- Leads 341 A between a switch's outer terminal and the contacts of one pole. The same part is wanted at both ends of the pole.
- Datum: the switch's middle; x along the pole, heights from the moulded bed that it lies on.
- Terminal: M10 stud at x = 85, against a link 30 wide underneath.
- Case: a 4.2 mm screw at x = 60 holds it down. The bay is 30.9 wide at the bed. A wall crosses over it at x = 67 to 71, 5.6 above the bed.
- At one end of the pole it carries two contact tips, 10 x 5, brazed on at x = 43.
- At the other it carries two flexible shunts, 8 wide, welded on from x = 36 to 44.
- 9,000 a year.

The wall above leaves 5.6 mm and the bay 30.9 mm, so a 30 x 5 mm copper bar uses nearly all the room. At 341 A it carries 2.3 A/mm², and 341/127.5 = 2.7 A/mm² beside the screw hole.

It stays flat and plain: 64 mm long, from x = 36 to 100. That is just long enough to pass under the tips or shunts at one end, and to leave 15 mm beyond the stud's centre at the other. With nothing on it that belongs to only one end, the same strap takes tips or shunts.

Flat bar already has the right section, so each piece is only cropped to length and given two holes: 11 mm for the stud and 4.5 mm for the screw. Tumbling takes off the burrs. Silver plate, 5 µm thick, keeps the bolted joint's resistance low.

CAD program (CadQuery, mm):

```python
"""Strap."""

import cadquery as cq

CLEAR = {3: 3.2, 4: 4.5, 5: 5.5, 6: 7, 8: 9, 12: 13}  # holes for screws
BAR_W = 30
STRAP_T = 5
BAR_HOLE = 11
BAR_END = 15
TERMINAL_X = 85
STRAP_X = 36
STRAP_SCREW_X = 60


def make_strap():
    return (
        cq.Workplane("XY")
        .moveTo((STRAP_X + TERMINAL_X + BAR_END) / 2, 0)
        .rect(TERMINAL_X + BAR_END - STRAP_X, BAR_W)
        .extrude(STRAP_T)
        .cut(cq.Workplane("XY").moveTo(TERMINAL_X, 0).circle(BAR_HOLE / 2).extrude(STRAP_T))
        .cut(cq.Workplane("XY").moveTo(STRAP_SCREW_X, 0).circle(CLEAR[4] / 2).extrude(STRAP_T))
    )


result = make_strap()
```
